This part carries the thumb's push from a pipette's ejector button to the head of the arm that throws off the tip.

- Heights run from its lower end, at rest.
- Ejector head: a floor at 0 takes the push. Two lips, from 4.75 to 5.75 mm, snap on sideways and hang the head on the rod; their round seat is 2.51 mm.
- Handle: a deck from 38.8 to 41.3 mm with a 3.3 mm hole. Its underside must stop the return.
- Spring, bore 3.6 mm: stands on the deck and lifts a loose washer with 4.5 to 6.6 N. The washer's top, at 74.4 mm, must lift the rod.
- Button: underside at 74.8 mm; a 2.92 mm hole grips from 82.8 mm to its closed end at 90.8 mm.
- Assembly: the rod enters the deck from below; spring, washer and button follow from above.
- Motion: 6 mm down. Load: 30 N, plus about 4 N sideways at the foot.
- Wiped with ethanol; 50,000 a year.

Push goes down through the rod's end faces; the spring's lift needs shoulders. Nothing on the rod has to be thicker than its 3 mm shank, so it is cut and pointed from 304 stainless wire on a cold header, and its grooves are rolled. That saves turning 50,000 a year.

- **Shank:** 3 mm runs in the 3.3 mm hole and presses 0.08 mm oversize into the button. Both ends have 0.3 mm chamfers to lead them in.
- **Neck:** 2.45 mm across and 1.4 mm high, 4.5 mm from the foot. The head's 1 mm lips snap in with a little play.
- **Ring seats:** two grooves, 2.8 mm across and 0.5 mm wide, take 0.4 mm circlips. The upper one carries the washer. It can't be a fixed collar, as spring and washer slide on from above. The lower one meets the deck on the return.
- **Strength:** the side load bends the lower groove most: 4 N × 39 mm / 2.16 mm³ = 72 MPa, well within 304.

CAD program (CadQuery, mm):

```python
"""Ejector rod. It links the ejector's button to its head."""

import cadquery as cq

ROD_D = 3
EJECT_DECK = 46
EJECT_DECK_T = 2.5
SOCKET_L = 7
CLIP_WEB = 1.2
KNOB_L = 4.5
CLIP_NECK = 2.45
CLIP_NECK_L = 1.4
THUMB_HOLE = 16
CIRCLIP_GROOVE, CIRCLIP_T = 2.8, 0.4
HANDLE_Z = 163.5
CLIP_Z = 160
THUMB_Z = 243
EJECT_ROD_Z = CLIP_Z + SOCKET_L + CLIP_WEB
CIRCLIP_Z = (HANDLE_Z + EJECT_DECK - EJECT_DECK_T - CIRCLIP_T, THUMB_Z - CIRCLIP_T)
EJECT_ROD_L = THUMB_Z + THUMB_HOLE - EJECT_ROD_Z


def ejector_grooves():
    """Diameter, from and to: the neck for the head and the seats of the two stop rings."""
    seats = [(CIRCLIP_GROOVE, z - EJECT_ROD_Z, z - EJECT_ROD_Z + CIRCLIP_T + 0.1) for z in CIRCLIP_Z]
    return [(CLIP_NECK, KNOB_L, KNOB_L + CLIP_NECK_L), *seats]


rod = cq.Workplane("XY").circle(ROD_D / 2).extrude(EJECT_ROD_L).edges("%CIRCLE").chamfer(0.3)
for d, low, high in ejector_grooves():
    ring = cq.Workplane("XY").workplane(offset=low).circle(ROD_D).circle(d / 2).extrude(high - low)
    rod = rod.cut(ring)

result = rod
```
